Torque has to pass between a 25 mm steel shaft and a 15 mm thick aluminium arm that carries a row of gripper forks: 105 N m as a rule, 122 at the peak, in both directions. The arm's own keyway can't take it. This part goes beside the arm, on its inner face, and takes the key's load.

Datum: that face, on the shaft axis. The arm has six M5 threads, 9.5 deep, on a 38 circle, with its keyway midway between two of them. One key, 8 × 7 × 36 with round ends, runs from 21.5 on this part's side to 14.5 into the arm; it stands 3 out of the shaft. The key must not creep along its seat. There is 30 mm of free shaft beside the arm. The surroundings are dusty but dry. Four go into each gripper, 240 a year.

At the shaft's surface 122 N m is 9760 N. On the 10.5 mm of straight key inside the arm that would press 310 MPa, more than the aluminium's yield. A steel hub 22 long has 17.5 mm of straight key and sees 186 MPa even if it carries everything, so C45 is enough.

It is a plain ring, turned, bored and parted from bar, then drilled and broached. Outside it is 50 across, which leaves 3.2 of metal beyond the six 5.5 holes on the 38 circle. Each screw passes on 122 / 0.019 / 6 = 1070 N. With 22 of length, M5 × 30 screws reach 8 into the arm's threads.

The keyway lies midway between two screw holes. A radial M5 hole above it takes a set screw that presses on the key and stops it creeping. The part is blackened, which suits a dry place and adds nothing to the bore.

The model, in CadQuery:

```python
"""Arm hub."""

import cadquery as cq

CLEAR = {4: 4.5, 5: 5.5, 6: 6.6, 8: 9, 10: 11, 12: 13}
LEAD = 0.5
SHAFT_D = 25
HUB_KEY = (8, 7, 36)
KEY_PROUD = {8: 3.3, 6: 2.8}
HUB_D = 50
HUB_L = 22
HUB_PCD = 38
HUB_SCREWS = 6


def keyway(bore, width, height):
    """Through a hub that stands on z = 0, towards +x."""
    return cq.Workplane("XY").box(bore / 2 + KEY_PROUD[width], width, height, centered=(False, True, False))


hub = (
    cq.Workplane("XY")
    .circle(HUB_D / 2)
    .extrude(HUB_L)
    .edges("%CIRCLE")
    .chamfer(1)
    .faces(">Z")
    .workplane(origin=(0, 0, HUB_L))
    .hole(SHAFT_D)
    .faces(">Z")
    .edges(cq.selectors.RadiusNthSelector(0))
    .chamfer(LEAD)
    .cut(keyway(SHAFT_D, HUB_KEY[0], HUB_L))
    .faces(">Z")
    .workplane(origin=(0, 0, HUB_L))
    .polarArray(HUB_PCD / 2, 90, 360, HUB_SCREWS)
    .hole(CLEAR[5])
)

# tapped M5, over the key
hub = hub.cut(cq.Workplane("YZ").center(0, HUB_L / 2).circle(5 / 2).extrude(HUB_D / 2))

result = hub
```
